- Brings the light of a status LED to the outside of a gripper's barrel, where people in front and to the side should see it.
- Barrel: 75 mm outside diameter, 2.5 mm wall, with a plain 3 mm radial hole.
- Datum: the barrel's outer surface, measured inward. A motor's flat side lies 16.3 mm in; the LED's leads must turn in between.
- LED: standard 3 mm round type, 5.2 mm long including a rear flange 3.8 mm across and 1 mm thick, which needs holding and centring.
- It is fitted from inside. The closed hole must keep out a 1 mm wire.
- Indoors, 0 to 40 °C, occasional knocks. One per gripper, 400 a year.

A 3 mm hole has no room for an LED holder, so the guide does both jobs: a stem through the wall and a cup behind it. I turn it from polycarbonate rod, which withstands knocks; 400 a year do not pay for a mould.

The stem is 2.9 mm across, leaving 0.05 mm all round for glue. It is 2.65 mm long, up to the barrel's surface, and ends in a half-round dome of 1.45 mm radius, which stands outside and spreads the light sideways.

The cup is 6 mm across and 5.5 mm long. Its front face is a shoulder that meets the curved inner wall at its edges and sets how far the dome stands out. A 3.1 mm bore, 4.3 mm deep, takes the LED up to its flange, centres it and leaves 1.2 mm of plastic before the stem. Glue in the 0.05 mm gap round the LED holds it. The cup ends about 8 mm from the motor and the LED's flange stands 1 mm behind it, which leaves about 7 mm for the leads to turn.

The part in CadQuery (millimetres):

```python
"""Light guide. z = 0 is the cup's front face, 2.65 mm inside the barrel's outer surface; +z points outward."""

import cadquery as cq

GLUE_GAP = 0.1
BODY_R = 37.5
LIGHT_D = 3
LIGHT_SEAT, CUP_D, CUP_L, CUP_BORE = 34.85, 6, 5.5, 4.3

d, bore, stem = LIGHT_D - GLUE_GAP, LIGHT_D + GLUE_GAP, BODY_R - LIGHT_SEAT

result = (
    cq.Workplane("XZ")
    .moveTo(0, -CUP_L + CUP_BORE)
    .lineTo(bore / 2, -CUP_L + CUP_BORE)
    .lineTo(bore / 2, -CUP_L)
    .lineTo(CUP_D / 2, -CUP_L)
    .lineTo(CUP_D / 2, 0)
    .lineTo(d / 2, 0)
    .lineTo(d / 2, stem)
    .radiusArc((0, stem + d / 2), -d / 2)
    .close()
    .revolve(360, (0, 0), (0, 1))
)
```
